This part is the upright spine of a wall holder for spare high-voltage fuses and their tongs. Heights are from its mid-length, up positive.

- Wall: two 6 mm screws with 12 mm washers, at +195 and -195. The wall may bulge 2 mm between them.
- Three fuse rests, each with a flat tab 30 wide and 35 tall, lie on the front face. Their top edges are at +150, +27 and -96. Each is plug-welded from the front, through two holes in its tab.
- Two tong supports stand on the same face. Each has two legs 20 wide and 3 thick, ending in tenons 4.8 wide, 3 thick and 3 long. The tenons are centred at ±218.5 and ±255.5 and must be fixed from behind.
- Worst moment from all that it carries: 13 N m.
- Length at most 600 mm, mass at most 0.6 kg.
- Dry indoor room with some condensation.
- 1,000 a year.

The bar must carry 13 N m, sit steady on a bulging wall and leave room behind for fixing the tenons. Stock S235 flat bar, 30 x 4, matches the tabs' width and needs only cropping, punching and joggling, then rounded corners and deburring on the mill.

The weakest section is at a wall hole: 23 x 4² / 6 = 61 mm³, so the stress is at most 210 MPa. Bar 3 thick would reach about 380 MPa and yield; 6 thick would weigh about 0.75 kg.

At each screw the bar steps 3 toward the wall, in bends of inside radius 4. Only these two feet touch the wall, and the gap behind the rest takes the bulge and the weld beads. Each foot has a flat of 16 for the washer and a 7 hole, whose edge stays 4.5 from the bends.

The four tenon holes are 6, as a tenon measures 5.7 across its corners. In the 4 thick bar a tenon stops 1 short of the back, which leaves a pocket for a plug weld. At 530 long, the bar keeps 6.5 beyond the outer holes. Once the rests and supports are welded on, the whole frame is powder-coated against the condensation.

The model, in build123d:

```python
"""Back bar, drawn lying on its feet: heights from mid-length run along x, and the wall is the plane z = 0."""

from math import acos, degrees, radians, sin
from build123d import *

CORNER_R = 3  # the bar's free ends
BAR_L, BAR_W, BAR_T = 530, 30, 4
WALL_HOLE_D, WALL_HOLE_PITCH = 7, 390  # for 6 mm wall screws
FOOT_L, FOOT_STEP, FOOT_R = 16, 3, 4
FOOT_ANGLE = degrees(acos(1 - FOOT_STEP / (2 * FOOT_R + BAR_T)))
RAMP_L = (2 * FOOT_R + BAR_T) * sin(radians(FOOT_ANGLE))
LEG_HOLE_D = 6  # each takes the tenon of a tong support's leg
STAND_H = 40
STAND_T = 3
STAND_PITCH = 474
LEG_PITCH = STAND_H - STAND_T
FOOT = [(FOOT_R, -FOOT_ANGLE), (FOOT_R, FOOT_ANGLE), FOOT_L, (FOOT_R, FOOT_ANGLE), (FOOT_R, -FOOT_ANGLE)]
FOOT_HALF = FOOT_L / 2 + RAMP_L
BAR_RUNS = [WALL_HOLE_PITCH / 2 - FOOT_HALF, *FOOT, (BAR_L - WALL_HOLE_PITCH) / 2 - FOOT_HALF]
WALL_HOLES = [(side * WALL_HOLE_PITCH / 2, 0) for side in (-1, 1)]
LEG_HOLES = [((side * STAND_PITCH + leg * LEG_PITCH) / 2, 0) for side in (-1, 1) for leg in (-1, 1)]


def strip_section(runs, thickness, z=0):
    """The side view of a bent strip whose underside starts at height z and runs toward +x."""
    with BuildSketch(Plane.XZ) as section:
        with BuildLine():
            end, heading = Vector(0, z), Vector(1, 0)
            for run in runs:
                if isinstance(run, tuple):
                    radius, angle = run
                    edge = JernArc(end, heading, radius + thickness * (angle > 0), angle)
                else:
                    edge = Line(end, end + heading * run)
                end, heading = edge @ 1, edge % 1
            offset(amount=thickness, side=Side.LEFT)
        make_face()
    return section.sketch


def end_corners(strip, thickness):
    """The short edges at a strip's free ends."""
    return strip.edges().filter_by(GeomType.LINE).filter_by(lambda edge: abs(edge.length - thickness) < 0.001)


with BuildPart() as bar:
    extrude(strip_section(BAR_RUNS, BAR_T, FOOT_STEP), BAR_W / 2, both=True)
    mirror(about=Plane.YZ)
    fillet(end_corners(bar, BAR_T), CORNER_R)
    with Locations(WALL_HOLES):
        Hole(WALL_HOLE_D / 2)
    with Locations(LEG_HOLES):
        Hole(LEG_HOLE_D / 2)

result = bar.part
```
